A propeller ring on a survey drone has two plastic skins, each 0.5 mm thick, that stand apart at the front; this part joins them there, forms the rounded lip that meets the air and backs the feet of three struts. From the skins' front edge, the outer skin's inside radius is 131.4 mm, falling to 131.0 mm at 20 mm aft. The inner skin's outside radius is 127.6 mm at the edge; it narrows as a 26.6° cone for about 5 mm, then along an arc of 74.5 mm radius to 119.5 mm at 20 mm aft. The struts' feet press on the inner skin from 2 to 26 mm aft, each 16 mm wide, and carry the ring's 12 N at launch. Sixty rings are made a year.

The part fills a wedge between two thin skins. Its load is only 4 N a foot, so what it needs is low weight and a true, round shape. Rigid foam gives both. It is fully round, so I turn it on the end of a foam tube and part it off; no mould is needed.

The inner face repeats the skin's cone and arc with 0.1 mm for glue. The outside is a plain cylinder of 130.9 mm radius, which leaves 0.1 to 0.5 mm under the slightly tapering outer skin.

In front a half-round nose, about 1.6 mm in radius, stands ahead of both skins and becomes the lip. The section grows from about 3 mm there to 11 mm at the back. It ends 20 mm behind the skins' edge: that backs 18 of the feet's 24 mm, and the ring behind it stays hollow and light.

CAD program (CadQuery, mm):

```python
"""Shroud core. Rigid foam between the skins: it forms the lip and backs the struts' feet.

x runs aft along the ring's axis; the skins' front edge lies at x = 24.
"""

import math
import cadquery as cq

GLUE = 0.1  # bond line between cut faces
SHROUD_SKIN, SKIN_FROM, CORE_END, CORE_RADIUS = 0.5, 24, 44, 130.9  # two skins over a foam ring that forms the lip
SHROUD_INSIDE = ([(20, 129), (44, 117), (156, 115.2)], [75])  # the duct narrows by 1 degree


def core_mouth():
    """The core's inner face, from the lip aft: a line and an arc, as the line's start and the arc's three points."""
    (front, corner, rear), (radius,) = SHROUD_INSIDE
    steep = math.atan2(corner[1] - front[1], corner[0] - front[0])
    flat = math.atan2(rear[1] - corner[1], rear[0] - corner[0])
    middle, reach = (steep + flat) / 2, radius / math.cos((flat - steep) / 2)
    x, y = corner[0] - reach * math.sin(middle), corner[1] + reach * math.cos(middle)  # the arc's centre
    core_radius = radius - SHROUD_SKIN - GLUE

    def on_arc(angle):
        """The arc's point where its tangent has this angle."""
        return x + core_radius * math.sin(angle), y - core_radius * math.cos(angle)

    end = math.asin((CORE_END - x) / core_radius)
    start = on_arc(steep)
    lip = (SKIN_FROM, start[1] + (SKIN_FROM - start[0]) * math.tan(steep))
    return lip, start, on_arc((steep + end) / 2), on_arc(end)


lip, arc_start, arc_middle, arc_end = core_mouth()
core = (
    cq.Workplane("XY")
    .moveTo(*lip)
    .lineTo(*arc_start)
    .threePointArc(arc_middle, arc_end)
    .lineTo(CORE_END, CORE_RADIUS)
    .lineTo(SKIN_FROM, CORE_RADIUS)
    .threePointArc((SKIN_FROM - (CORE_RADIUS - lip[1]) / 2, (CORE_RADIUS + lip[1]) / 2), lip)
    .close()
    .revolve(360, (0, 0, 0), (1, 0, 0))
)

result = core
```
